Water cools the motor of a vacuum pump through a jacket round its body. This is the jacket's outer part, which closes the water channel and takes both hose connections. Datum: underside and axis; angles from the front.
- Space between pump body and base plate: 30 mm high.
- Channel ring inside: 113.94 mm outside diameter, z = 3 to 27 mm, with an open groove at z = 10 to 20 mm. Both its ends must be joined watertight to this part.
- Two hose nipples at ±19°, z = 15 mm, seated 68 mm from the axis: M8 × 1 thread 10.5 mm long, hexagon 12 mm across flats, O-ring 7.5 × 1.5 mm under the hexagon.
- Six M5 screws pass through vertically on a 126 mm circle, the first at 30°.
- Untreated water from mixed-metal pipes, up to 4 bar.
- Outside diameter up to 160 mm.
- 600 are needed yearly.

Untreated water from mixed-metal pipes would attack aluminium, so the band is 304L, which also takes a watertight weld. It is turned, then drilled and milled at the ports.

The wall runs from a 114 mm bore to 138 mm outside. The 12 mm are there for the screws: a 5.5 mm hole on the 126 mm circle leaves 3.25 mm on each side. Pressure hardly matters, as even through a hole the hoop stress is 0.4 × 57 / 6.5 = 3.5 MPa.

The band is 29.94 mm high, so it slips into its 30 mm space. It stands 3 mm beyond the channel ring at each end, which gives the weld bead a sheltered corner.

Each nipple gets a 14.5 mm flat, just wider than the hexagon's 13.9 mm corners. An 11 mm recess, 1.15 mm deep, squeezes the 1.5 mm O-ring by 23%. The flat is 11 mm from the bore, so the 10.5 mm thread ends short of the channel.

The part in OpenSCAD (millimetres):

```openscad
// Cooling band.

$fn = 96;

OD = 138;
EDGE = 0.4;
SLIP = 0.06;
CLEAR_5 = 5.5;  // clearance hole
THIN_GLAND = 1.15;
BAND_H = 30;
BORE = 114;
TIE_PCD = 126;
NIPPLE_ANGLE = 19;
NIPPLE_R = 68;
NIPPLE_SPOT = 14.5;
NIPPLE_THREAD = 8;
NIPPLE_GLAND = 11;
eps = 0.01;

// A place on the pump's side: z points outward, y up.
module port(angle, r, z) {
    rotate([0, 0, angle]) translate([0, -r, z]) rotate([90, 0, 0]) children();
}

module around(pcd, count, start = 0) {
    for (k = [0 : count - 1])
        rotate([0, 0, start + k * 360 / count]) translate([0, -pcd / 2, 0]) children();
}

// A rectangle of a half section, between two diameters and two heights,
// with its corners chamfered.
module wall(inner, outer, low, high, size = EDGE) {
    polygon([
        [inner / 2 + size, low],
        [outer / 2 - size, low],
        [outer / 2, low + size],
        [outer / 2, high - size],
        [outer / 2 - size, high],
        [inner / 2 + size, high],
        [inner / 2, high - size],
        [inner / 2, low + size]
    ]);
}

module disc(d, low, high) {
    translate([0, 0, low]) cylinder(d = d, h = high - low);
}

difference() {
    rotate_extrude($fn = 360) wall(BORE, OD, 0, BAND_H - SLIP);

    around(TIE_PCD, 6, 30) disc(CLEAR_5, -eps, BAND_H);

    for (a = [-NIPPLE_ANGLE, NIPPLE_ANGLE])
        port(a, NIPPLE_R, BAND_H / 2) {
            disc(NIPPLE_SPOT, 0, OD);
            disc(NIPPLE_GLAND, -THIN_GLAND, eps);
            disc(NIPPLE_THREAD, -NIPPLE_R, eps);
        }
}
```
